- Job: one of two landing supports of a spraying drone that weighs 15.75 kg with a full tank.
- Datum: the aircraft's upright axis at arm height; x outward, y along the aircraft, z up. The ground is at z = -264.
- Two sockets hold it, with bores of 20.24 mm. Their floors are at (126.1, ±141.1, -32.6), and their axes run down and outward to (174, ±190, -254). The bores are 23 mm deep.
- An M4 bolt crosses each socket 13 mm from its floor, square to the plane in which both axes lie.
- Landing: three times the full weight on this side alone, perhaps on a stone midway between the sockets.
- The aircraft must stand steadily on rough ground and on slopes.
- Mud, wet grass, farm chemicals. Rental users drag it.
- 3,000 a year.

Both socket axes lie in one plane with a line along the ground, so a single tube can form both legs and the runner with two bends in that plane. There are no joints to work loose.

The worst case is a stone under the middle: 15.75 x 9.81 x 3 = 463 N. Over the 380 mm between the corners, taken as simply supported, that gives 463 x 380 / 4 = 44 N·m. A 20 mm tube with a 1.5 mm wall has a section modulus of 375 mm³, so it sees 117 MPa. A 1 mm wall would see 163 MPa, close to the 170 MPa minimum yield strength of 6063-T6.

The bends have a 42 mm radius, 2.1 times the tube's diameter. They leave 276 mm of runner flat on the ground. The outside of a bend stretches by about 10 / 42 = 24%, and 6063-T6 breaks at about 10%, so the tube is bent over a mandrel in the softer temper T4, and aged to T6 afterwards. The ends are cut square and rest on the socket floors, and the bolts pass 4.2 mm holes. Anodising protects the tube against most farm chemicals, but not against strong acids and alkalis, and dragging wears it off under the runner. So the skids are rinsed after work, and changed when the runner is pitted.

The model, in CadQuery:

```python
"""Skid."""

import cadquery as cq

ARM_HEIGHT = 264
STUB_HIGH = 20
SKID_D, SKID_WALL, SKID_BEND = 20, 1.5, 42
SKID_TOP, SKID_CORNER = (124, 139, -STUB_HIGH - 3), (174, 190, SKID_D / 2 - ARM_HEIGHT)
SOCKET_FLOOR = 10
SKID_BOLT = 23

LEG_WAY = (cq.Vector(SKID_CORNER) - cq.Vector(SKID_TOP)).normalized()
LEG = cq.Plane(SKID_TOP, xDir=cq.Vector(0, 1, 0).cross(LEG_WAY), normal=LEG_WAY)  # z down the rear left leg, x square to the skid's plane

SKID_SEAT = cq.Vector(SKID_TOP) + LEG_WAY * SOCKET_FLOOR


def make_skid():
    """The left skid."""
    corners = [cq.Vector(p.x, side * p.y, p.z) for p, side in ((SKID_SEAT, 1), (cq.Vector(SKID_CORNER), 1), (cq.Vector(SKID_CORNER), -1), (SKID_SEAT, -1))]
    path = cq.Wire.makePolygon(corners).fillet(SKID_BEND)
    skid = (
        cq.Workplane(LEG)
        .workplane(offset=SOCKET_FLOOR)
        .circle(SKID_D / 2)
        .circle(SKID_D / 2 - SKID_WALL)
        .sweep(path)
    )
    bolt = LEG.toWorldCoords((0, 0, SKID_BOLT))
    for side in (-1, 1):
        across = cq.Plane((bolt.x, side * bolt.y, bolt.z), xDir=(0, 1, 0), normal=LEG.xDir)
        skid = skid.cut(cq.Workplane(across).circle(4.2 / 2).extrude(15, both=True))
    return skid


result = make_skid()
```
